- Closes the charging port on top of a pool robot, which works 3 m down. Wet fingers pull it out before each charge.
- The port is a round well: 24.1 mm bore at its rim, narrowing to 23.7 at its floor, 17 mm below. The rim is 30 mm across.
- A 12 mm socket stands in the middle of the well and ends 8.5 mm below the rim, with the nut round it on the floor.
- The surrounding deck has a 32 mm hole and a slot 9 mm wide that reaches 22.5 mm from the port's centre. Its surface is about 3 mm above the rim at the port's middle, and falls to under 1 mm at the slot's end.
- The owner may tie it to the robot with a cord of 2 mm.
- Chlorine, salt, sunlight; 50,000 a year. Up to 25 mm may stand above the rim.

A soft plug needs no thread or catch, and silicone stands chlorine and sun. It is pressed in a mould that parts through the knob, with a core for the hollow.

The plug is 9 mm long. Two ribs of 24.8 mm diameter meet a bore of about 24 mm, so each is squeezed by 0.4 mm a side. A hollow of 19 mm clears the socket and leaves a wall of about 2.4 mm that yields as the cap goes in.

At 3 m the water pushes on the bore with 452 mm² × 0.03 MPa = 14 N. The 31 mm flange passes this to the rim, but the well is blind. With a lower rib that seals, the last 6.5 mm of travel press the air into about 5,600 mm³, which raises it by 0.101 MPa × 6.5 × 452 / 5,600 = 0.053 MPa and lifts the cap with 24 N. Depth then doesn't seat the cap: even at 3 m some 10 N are left for the ribs' grip alone to hold.

So two grooves 2 mm wide and 0.5 mm deep let the air out along the plug's wall, from its tip through the lower rib to 3 mm below the flange. Only the upper rib seals, and it sits 1.5 mm below the flange. Over that travel the air gains 0.101 MPa × 1.5 × 452 / 5,600 = 0.012 MPa and lifts with 5.5 N, or with 8 N if the rib seals from its first touch on the rim, 2.2 mm before the cap is home. The ribs must hold this near the surface, and the water outweighs it at 3 m.

The flange is 3.4 mm thick and ends near the deck's surface. A 19.5 mm knob on a 10 mm stem gives wet fingers an undercut to pull on. A tab 2.2 mm thick fills the deck's slot and stands about 1.4 mm proud at its end, and a 2.8 mm hole through the stem takes the cord.

CAD program (OpenSCAD, mm):

```openscad
// Port cap.

$fn = 96;
eps = 0.01;

CAP_D = 31;
CAP_TAB = [22, 8];
CAP_SEAT = 214;
CAP_TOP = 217.4;
CAP_KNOB = 19.5;
CAP_STEM = 10;
CAP_HIGH = 15.5;
PORT_BORE = 24;

top = CAP_TOP - CAP_SEAT;
plug = PORT_BORE / 2;

function unit(v) = v / norm(v);

// The points of one corner p, rounded if it has a radius.
function corner(before, p, after) =
    let (here = [p[0], p[1]])
    len(p) < 3 ? [here] :
    let (
        r = p[2],
        a = unit([before[0], before[1]] - here),
        b = unit([after[0], after[1]] - here),
        half = acos(a * b) / 2,
        centre = here + unit(a + b) * r / sin(half),
        start = here + a * r / tan(half) - centre,
        from = atan2(start[1], start[0]),
        sweep = sign(cross(-a, b)) * (180 - 2 * half),
        steps = max(4, ceil(abs(sweep) * $fn / 360))
    )
    [for (i = [0 : steps]) centre + r * [cos(from + sweep * i / steps), sin(from + sweep * i / steps)]];

// A closed outline through [x, y] or [x, y, corner radius].
function outline(points) =
    let (n = len(points))
    [for (i = [0 : n - 1])
        each corner(points[(i + n - 1) % n], points[i], points[(i + 1) % n])];

// A round body from its [r, z] outline.
module turned(profile) {
    rotate_extrude() polygon(outline(profile));
}

module tab() {
    size = [CAP_TAB[0] + 2 - CAP_D / 2, CAP_TAB[1]];
    linear_extrude(top - 1.2)
        translate([-CAP_TAB[0], -size[1] / 2])
            offset(r = 2.6) offset(delta = -2.6) square(size);
}

difference() {
    union() {
        turned([
            [0, top + CAP_HIGH], [0, 0], [plug - 2.5, 0], [plug - 2.5, -9],
            [plug - 0.7, -9], [plug - 0.1, -7.5], [plug + 0.4, -6.5], [plug - 0.1, -5.5],
            [plug - 0.1, -2.5], [plug + 0.4, -1.5], [plug - 0.1, -0.5], [plug - 0.1, 0],
            [CAP_D / 2, 0], [CAP_D / 2, top, 1],
            [CAP_STEM / 2, top + 0.6, 2.5], [CAP_STEM / 2, top + CAP_HIGH - 6, 2],
            [CAP_KNOB / 2, top + CAP_HIGH - 4, 1.5], [CAP_KNOB / 2, top + CAP_HIGH, 0.8]
        ]);
        tab();
    }

    // for a lanyard
    translate([0, 0, top + 4.5])
        rotate([90, 0, 0])
            cylinder(r = 1.4, h = 2 * CAP_STEM, center = true);

    // grooves let the well's air out past the lower rib
    for (side = [-1, 1])
        translate([0, side * (plug + 0.4), -6.5])
            cube([2, 2, 7], center = true);
}
```
